Front panel, two rack units high, for a 19-inch cabinet full of power electronics. Four of the five in each cabinet cover a power converter that draws its cooling air through the panel; the fifth fills a free space. That makes 600 a year.

Taking the lower edge of its two units and the rack's centreline as datum:

- The space is 88.9 mm high, with other panels directly above and below. Standard width is 482.6 mm.
- M6 rack threads lie 232.55 mm to each side, at heights 22.2 and 66.7 mm. The rails leave 450 mm open between them.
- Three 80 mm fans stand behind, centred 123 and 34 mm left and 55 mm right of the middle, 43 mm up. Together they move 150 m³/h. Their screw heads begin 7.9 mm behind the panel's seat.

No finger may reach the fans. The panel carries only its own weight, but it is the face of the product and should stay flat. Indoors, 0 to 40 °C.

Air has to get through and fingers must not, so the panel is a field of 4 mm square holes at 7 mm pitch in 1.5 mm steel sheet.

There are 60 x 10 = 600 holes, which open 600 x 16 = 9,600 mm². At 150 m³/h the air passes them at 0.0417 / 0.0096 = 4.3 m/s on average. With 600 panels a year the holes are punched by a cluster tool of 10 x 2, which needs 30 strokes for the field. The sheet is then folded and powder-coated.

The panel is 88.1 mm high, 0.8 mm less than its space. Lips along the top and bottom edges keep the perforated sheet flat. They are 424 mm long, so they pass between the rails with 13 mm to spare at each end, and they reach 7.5 mm behind the seat, short of the fans' screw heads.

Four slots of 10 x 7 mm take the M6 screws and let the panel be lined up sideways.

The part in CadQuery (millimetres):

```python
"""Vent panel 2U."""

import cadquery as cq

CASE_T = 1.5
U = 44.45
PANEL_W = 482.6
PANEL_GAP = 0.8
RACK_HOLE_X = 232.55
PANEL_HOLES = (22.225, 66.675)
VENT, VENT_PITCH, VENT_COLUMNS, VENT_ROWS = 4, 7, 60, 10
RACK_SLOT = 10, 7
PANEL_LIP = (9, 424)

units = 2

height = units * U - PANEL_GAP
bend = 2 * CASE_T
centre = (0, -CASE_T, units * U / 2)


def blank_panel():
    """A 19-inch panel with a lip above and below, which lies between the rails."""
    lip, length = PANEL_LIP
    sheet = cq.Workplane("XY", origin=centre).box(
        PANEL_W, CASE_T, height - 2 * bend, centered=(True, False, True)
    )
    channel = (
        cq.Workplane("XY", origin=centre)
        .box(length, lip, height, centered=(True, False, True))
        .edges("|X and <Y")
        .fillet(bend)
    )
    inside = (
        cq.Workplane("XY", origin=(0, 0, units * U / 2))
        .box(length + 2, lip, height - 2 * CASE_T, centered=(True, False, True))
        .edges("|X and <Y")
        .fillet(CASE_T)
    )
    rack_slots = (
        cq.Workplane("XZ")
        .pushPoints([(x, z) for x in (-RACK_HOLE_X, RACK_HOLE_X) for z in PANEL_HOLES])
        .slot2D(*RACK_SLOT)
        .extrude(CASE_T)
    )
    return channel.cut(inside).union(sheet).cut(rack_slots)


vents = (
    cq.Workplane("XZ", origin=(0, 0, units * U / 2))
    .rarray(VENT_PITCH, VENT_PITCH, VENT_COLUMNS, VENT_ROWS)
    .rect(VENT, VENT)
    .extrude(CASE_T)
)

result = blank_panel().cut(vents)
```
